A V-twin petrol engine of about 70 kg with its clutch needs a mount on the flat floor of a mower's chassis, for slopes to 30 degrees and 72 N m of torque. From the floor point below the crankshaft, on the machine's centre line, the engine's feet rest 54 mm up and have M10 threads 70 mm to the right and 80 mm to the left, each 108 mm ahead and behind; their bolts go in from below through 30 mm holes in the floor, and oil drains straight down through an 80 mm floor hole at the centre. A small upright plate that keeps the clutch's coil from turning must stand on the mount, 161 to 180 mm to the right on the crankshaft's line. We build 200 a year.

Raising four feet 54 mm while leaving access from below suggests a bridge. I fold one from 6.35 mm S235: a flat top with two legs welded to the floor, 300 mm apart over their outer faces. One laser-cut blank with two bends replaces four machined pedestals, and it keeps all the feet in one plane.

The 72 N m reaction is only 333 N over the 216 mm between bolt rows, so stiffness against shaking counts for more than strength. The legs run the bed's full 315 mm width. The bolts stand 42 mm in from the outer faces, which keeps their heads on flat metal, clear of the 10 mm inside bends.

A 180 × 150 mm opening with 25 mm corners leaves the drain free. The top reaches 185 mm to the right, further than the feet need, to give the clutch's plate a place to be welded. Holes are 11 mm for the M10 bolts.

CAD program (CadQuery, mm):

```python
"""Engine bed. x runs to the machine's left, y to its rear and z up; the floor point below the crankshaft is at (0, 5, 154.76)."""

import cadquery as cq

PLATE = 4.76
HEAVY = 6.35
BEND = {PLATE: 6, HEAVY: 10}
SIDES = (-1, 1)  # front, rear
CLEAR = {3: 3.4, 4: 4.5, 5: 5.5, 6: 6.6, 8: 9, 10: 11, 12: 13.5}
CRANK = (5, 342)
TUB_Z = 150
FLOOR_Z = TUB_Z + PLATE
BED_Z, BED_X, BED_HALF = 209, (-185, 130), 150
ENGINE_FEET = ((-70, 80), 108)


def bent_block(half, top, r):
    """A block along the bed, from the floor up to top, with its two upper edges rounded."""
    return (
        cq.Workplane("XY", origin=(BED_X[0], CRANK[0], FLOOR_Z))
        .box(BED_X[1] - BED_X[0], 2 * half, top - FLOOR_Z, centered=(False, True, False))
        .edges("|X and >Z")
        .fillet(r)
    )


ENGINE_BOLTS = [(x, CRANK[0] + s * ENGINE_FEET[1]) for x in ENGINE_FEET[0] for s in SIDES]

bed = bent_block(BED_HALF, BED_Z, BEND[HEAVY] + HEAVY).cut(
    bent_block(BED_HALF - HEAVY, BED_Z - HEAVY, BEND[HEAVY])
)

# for the oil drain
drain = (
    cq.Workplane("XY", origin=(0, CRANK[0], BED_Z))
    .box(180, 150, 2 * HEAVY)
    .edges("|Z")
    .fillet(25)
)
bolt_holes = (
    cq.Workplane("XY", origin=(0, 0, BED_Z))
    .pushPoints(ENGINE_BOLTS)
    .circle(CLEAR[10] / 2)
    .extrude(10, both=True)
)

result = bed.cut(drain).cut(bolt_holes)
```
